Two of these carry the upward-swinging front door of a laboratory instrument. Datum: the hinge axis, with the door shut.

- Hinge: a flanged plain bush, 10 mm outside and 10 long, on a fixed 8 mm shoulder screw.
- Door: its inner face is an arc of radius 847, centred 732 behind and 316 below the axis. The arm is bonded to it from 306 below to 2 above the axis.
- Gas spring, 90 N: an M5 shoulder screw 35 behind and 6 below the axis.
- Stop: a fixed 8 mm pin, 24 straight below the axis, must end the swing at 90°. The shut door stops elsewhere.
- The roof sheet lies 12.5 to 14 above the axis and starts 20 in front of it. The arm must clear it all the way.
- Sideways room: 14 mm between window pane and frame.
- Load: 100 N at 400 mm from the axis against the open stop, at worst on one arm.
- 600 a year.

Everything that the arm meets lies in one plane, so it can be a flat plate: 10 mm 6061-T6, laser cut, with the bush's seat reamed. Ten millimetres hold the bush's whole barrel and leave 4 of the 14 free.

A 10 mm deep rib follows the door's arc and gives about 315 x 10 mm of bond. Near the hinge the plate becomes a gooseneck. Its notch, 11 wide, swallows the roof's edge when the door stands open, 3.5 clear.

Under the notch 14 mm of plate remain. 100 N x 400 mm on one arm give 40,000 / (10 x 14² / 6) = 122 MPa, about half the yield strength. The rib is weaker. Where it leaves the gooseneck, 44 below the axis, it measures 10 x 10 mm and has a sharp inside corner. There 100 N x 356 mm give 35,600 / (10 x 10² / 6) = 214 MPa, nearly nine tenths of the yield strength if the door's skin carries nothing.

The stop is an arc slot 8.6 wide at radius 24. At the shut end it runs on by 2°, so that it doesn't compete with the other stop. Its other end meets the pin at 90°. There the pin pushes with 40,000 / 24 = 1,670 N against 5 mm of plate under the upper edge, and between slot and notch only 3.9 mm remain. Both webs and the rib's upper end are to be tested.

The model, in FreeCAD:

```python
"""Door arm. A gooseneck about its pivot, the origin, with a rib that runs down the door; x and y are the cabinet's depth and height."""

import math
import FreeCAD as App
import Part
from FreeCAD import Vector

FRONT_R, NOSE_Z = 850, 250  # the bowed front, and where it stands out most
SKIN = 3
HINGE_Y, HINGE_Z, DOOR_SWING = 118, 566, 90
DOOR_ARM_X, DOOR_RIB, DOOR_RIB_Z, BUSH = (402.8, 412.8), 10, (260, 568), (8, 10, 10, 15, 1)  # the bush: bore, outside, length; its flange
CRANK = (HINGE_Y + 35, HINGE_Z - 6)
STOP_R, STOP_D, STOP_PLAY, STOP_SPARE = 24, 8, 0.3, 2  # the slot runs on past the shut door by so many degrees
THICK = DOOR_ARM_X[1] - DOOR_ARM_X[0]


def oblong(x, y):
    return Part.makeBox(x[1] - x[0], y[1] - y[0], THICK, Vector(x[0], y[0], 0))


def disc(r, centre=(0, 0)):
    return Part.makeCylinder(r, THICK, Vector(*centre, 0))


def outline(points, r):
    """A polygon with round corners, all of radius r."""
    corners = [Vector(*p, 0) for p in points]
    plate = Part.Face(Part.makePolygon(corners + corners[:1])).extrude(Vector(0, 0, THICK))
    return plate.makeFillet(r, [e for e in plate.Edges if e.BoundBox.ZLength > THICK / 2])


def polar(r, angle):
    a = math.radians(angle)
    return Vector(r * math.cos(a), r * math.sin(a), 0)


def slot_arc(r, start, end, width):
    """A slot with round ends, bent about the origin."""
    half, middle = width / 2, (start + end) / 2
    inner, outer = r - half, r + half
    edges = [
        Part.Arc(polar(outer, start), polar(outer, middle), polar(outer, end)),
        Part.Arc(polar(outer, end), polar(r, end) + polar(half, end + 90), polar(inner, end)),
        Part.Arc(polar(inner, end), polar(inner, middle), polar(inner, start)),
        Part.Arc(polar(inner, start), polar(r, start) + polar(half, start - 90), polar(outer, start)),
    ]
    return Part.Face(Part.Wire([e.toShape() for e in edges])).extrude(Vector(0, 0, THICK))


def local(y, z):
    return y - HINGE_Y, z - HINGE_Z


crank, (low, high) = local(*CRANK), DOOR_RIB_Z
nose = local(FRONT_R, NOSE_Z)

rib = oblong((-HINGE_Y, -40), (low - HINGE_Z, -30)).cut(disc(FRONT_R - SKIN - DOOR_RIB, nose))
gooseneck = outline([(-100, -44), (14, -44), (crank[0] + 9, crank[1] - 6), (crank[0] + 9, 9), (-9, 9), (-9, -30), (-20, -30), (-31, -14), local(87, high), local(18, high)], 4)
arm = rib.fuse(gooseneck).common(disc(FRONT_R - SKIN, nose))

stop_end = -90 + DOOR_SWING - math.degrees(STOP_PLAY / STOP_R)
arm = arm.cut(slot_arc(STOP_R, -90 - STOP_SPARE, stop_end, STOP_D + 2 * STOP_PLAY))
arm = arm.cut(disc(BUSH[1] / 2))
arm = arm.cut(disc(2.5, crank))

result = arm.removeSplitter()
Part.show(result)
```
